One fastener holds the blade clamp of a stone saw on its spindle and comes out at every blade change. Measured inward from the outer clamp flange's end face, the spindle begins at 2.5 mm and is tapped M7 x 1 left-hand to 17 mm; the flange's hole is 14 mm round with flats 12 mm apart, in a hub 25 mm across that is held by its own spanner. It is tightened to 8 N m by hand, must not loosen under a drag that turns against the spindle, and lives in stone dust; the yearly need is 60,000.

At 8 N m the bolt pulls about 8 / (0.2 × 0.007) = 5.7 kN. An M7 thread's 28.9 mm² then sees 198 MPa. Cold-headed 23MnB4, with a rolled thread and hardened to 30 HRC, takes that through many blade changes.

The flange's hole is twice as wide as the thread, so a plain hexagon would fall into it. The head therefore has a 16.5 mm collar, 2 mm thick, which bears round the hole at about 105 MPa.

The shank is 15 mm long. That gives 12.5 mm in the spindle and leaves 2 mm of thread beyond its tip, so it clamps before it can bottom.

The left-hand thread turns the blade's drag into tightening. A 10 mm hexagon takes a common spanner, and the head stands 6.5 mm high in all.

The part in OpenSCAD (millimetres):

```openscad
// Blade bolt.

$fn = 96;
eps = 0.01;

BOLT_D = 7;
BOLT_L = 15;
BOLT_HEX = 10;
BOLT_COLLAR = 16.5;
BOLT_COLLAR_T = 2;
BOLT_HEAD = 6.5;
BOLT_DISH = [[3.5, BOLT_HEAD], [2.8, BOLT_HEAD - 1], [0, BOLT_HEAD - 1]];


// Round about Z, from the [radius, z] corners of its section.
module turned(points) {
    rotate_extrude()
        polygon(points);
}

// The [radius, z] corners of a stepped shaft with broken edges.
function shaft_outline(steps, edge = 0.3) = [
    for (i = [0 : len(steps) - 1])
        let (
            r = steps[i][0] / 2,
            z = steps[i][1],
            before = i == 0 ? 0 : steps[i - 1][0] / 2
        )
        each (r > before
            ? [[before, z], [r - edge, z], [r, z + edge]]
            : [[before, z - edge], [before - edge, z], [r, z]])
];


difference() {
    union() {
        turned(shaft_outline([[BOLT_D, -BOLT_L], [BOLT_COLLAR, 0], [0, BOLT_COLLAR_T]]));

        // hex head, rooted inside the collar
        translate([0, 0, BOLT_COLLAR_T / 2])
            cylinder(r = BOLT_HEX / 2 / cos(30), h = BOLT_HEAD - BOLT_COLLAR_T / 2, $fn = 6);
    }

    // dish in the top of the head
    turned(concat([[0, BOLT_HEAD + eps], [BOLT_DISH[0][0], BOLT_HEAD + eps]], BOLT_DISH));
}
```
